Design the fixed core of a flooded outrunner motor: it carries the stator outside and the shaft's two bushes inside. It runs in fresh and salt water. Quantity: 240 a year.

Distances run forward from the core's after end.
- Bushes: 8 mm outside, one pressed into each end, their flanges seated 49 apart.
- Stator: bore 12, from 1 to 31, bonded on. The magnets turn round it with a radial gap of 0.3 mm.
- The spinning cup round the magnets ends at 32.
- A plastic base takes the load. It has a pocket 36.3 across from 34 to 38, then a 14.2 hole to 46.
- Two M3 screws come from ahead through the base, 12 mm off the axis on opposite sides.
- An 8 mm cable leaves the stator forward, 12.5 mm off the axis, at right angles to the screws.
- Loads: 100 N along the axis, 1.6 N m of torque.

With only 0.3 mm between stator and magnets, the stator's seat and the bushes' bore must be concentric. I turn the tube from 6061 bar and cut both in one chucking, with the bore reamed. Aluminium also carries the stator's heat to the water. Left bare, the tube would pit in salt water, soonest round the stainless screws. So it is anodised all over, 25 µm thick, and sealed, before bushes and stator go on. Each surface grows by half of that, so I first ream the bore to 8.03 mm and turn the seat to 11.92 mm, to finish at 8 and 11.95, and cut the M3 threads with a tap 0.05 mm over size.

The seat is 11.95 mm, which leaves a thin film of glue in the 12 mm bore and a wall of 2 mm. Torque puts 1,600 / 6 = 267 N on about 1,130 mm² of bond, or 0.24 MPa. A 14 mm shoulder stops the stator at 31.

The flange is 36 across and 5 thick, from 33 to 38, so it clears the spinning cup by 1 mm and drops into the base's pocket. Its two M3 threads use the full 5 mm; each takes 1,600 / 24 = 67 N. An 8.4 mm hole passes the cable. Both ends have 0.4 mm chamfers to start the bushes.

The model, in build123d:

```python
"""Bearing tube. Z runs forward, and the tube's after end lies at z = 26. All sizes are those after anodising."""

from build123d import *

LEAD_IN = 0.4  # chamfer of bores and spigots in metal
STATOR_Z = 27
STATOR_L = 30
TUBE_Z, TUBE_END, TUBE_D, TUBE_PILOT_D, FLANGE_Z, FLANGE_T, FLANGE_D = 26, 75, 11.95, 14, 59, 5, 36
NOSE_SCREW_R = 12
BUSH_D = 8
LEAD_HOLE = 8.4
LEAD_R = 12.5


def half_section(*points):
    """The half section of a round piece about Z, from diameters and heights."""
    with BuildSketch(Plane.XZ) as half:
        Polygon(*[(d / 2, z) for d, z in points], align=None)
    return half.sketch


shoulder, face = STATOR_Z + STATOR_L, FLANGE_Z + FLANGE_T
with BuildPart() as tube:
    revolve(half_section((BUSH_D, TUBE_Z), (TUBE_D, TUBE_Z), (TUBE_D, shoulder), (TUBE_PILOT_D, shoulder), (TUBE_PILOT_D, FLANGE_Z), (FLANGE_D, FLANGE_Z),
                         (FLANGE_D, face), (TUBE_PILOT_D, face), (TUBE_PILOT_D, TUBE_END), (BUSH_D, TUBE_END)), Axis.Z)
    ends = tube.faces().sort_by(Axis.Z)
    chamfer(ends[0].edges() + ends[-1].edges(), LEAD_IN)
    with Locations((LEAD_R, 0, face)):
        Hole(LEAD_HOLE / 2)
    with Locations((0, 0, face)), GridLocations(0, 2 * NOSE_SCREW_R, 1, 2):
        Hole(3 / 2)

result = tube.part
```
